The main switch and charging jack of a round floor robot share one insert in its side wall.

Datum: the middle of the insert's back plane; x along the wall, y up, z outward.

- The lower housing has an upright slot 52.5 mm long and 2.2 mm deep. Its rim, at y -11, carries the insert.
- The upper housing comes down over it with a notch 22.1 mm high, 48.1 mm wide at the bottom and 46.4 mm at the top.
- The robot's skin narrows from a radius of 149.4 mm at the rim to 149.2 mm at the notch's top, about an upright axis at z -143. Match it.
- The rocker switch snaps into a cut-out of 19.2 x 12.9 mm and has a 21 x 15 mm bezel. The jack has an M8 thread, a 10 mm flange and a nut behind. Both bezels are 2 mm high and must lie below the skin.
- Customers push the plug with up to 30 N. The housings back the insert near x ±24.5.
- Yearly need: 200,000, fitted by hand without tools.

Since the two housings close around it, the panel needs no screws. A flange of 52 x 26 mm, 1.8 mm thick, drops into the slot, and the upper housing traps it.

In front of the flange stands a frame of 46 x 22 mm, cut to a 149.2 mm radius, 0.2 mm inside the skin at the bottom and flush with it at the top. Its lower edge rests on the housing's rim. The frame's floor lies 4.4 mm deep in the middle, so both 2 mm bezels stay below the surface.

The switch sits at x -8 and the jack at x 13, which leaves 5.5 mm between their bezels. The jack's hole is 8.2 mm.

A 30 N push on the plug bends the floor with about 264 N mm. Even without help from the frame, the section beside the jack's hole sees 27 MPa. ABS takes that, and the part moulds in a plain two-part tool.

CAD program (CadQuery, mm):

```python
"""Switch panel."""

import cadquery as cq

THIN = 1.8
DRAFT = 0.6
REAR_R = 149.5
PANEL_W, PANEL_H, PANEL_R = 46, 22, 143
ROCKER_AT, JACK_AT = -8, 13  # along the panel


def oblong(width, height, r):
    return cq.Sketch().rect(width, height).vertices().fillet(r)


rim = (
    cq.Workplane("XZ", origin=(0, 0, -PANEL_R))
    .circle(REAR_R - 0.3)
    .extrude(20, both=True)
)
recess = (
    cq.Workplane("XY", origin=(0, 0, 8))
    .placeSketch(oblong(PANEL_W - 3, PANEL_H - 3, 1))
    .extrude(THIN - 8, taper=DRAFT)
)
wall = (
    cq.Workplane("XY", origin=(0, 0, THIN))
    .placeSketch(oblong(PANEL_W, PANEL_H, 1))
    .extrude(8 - THIN, taper=DRAFT)
    .intersect(rim)
    .cut(recess)
)

panel = (
    cq.Workplane("XY")
    .placeSketch(oblong(PANEL_W + 6, PANEL_H + 4, 1))
    .extrude(THIN)
    .union(wall)
    # cut-out for a 21 x 15 rocker switch
    .pushPoints([(ROCKER_AT, 0)])
    .rect(19.2, 12.9)
    .cutThruAll()
    # for an M8 panel jack
    .pushPoints([(JACK_AT, 0)])
    .circle(8.2 / 2)
    .cutThruAll()
)

result = panel
```
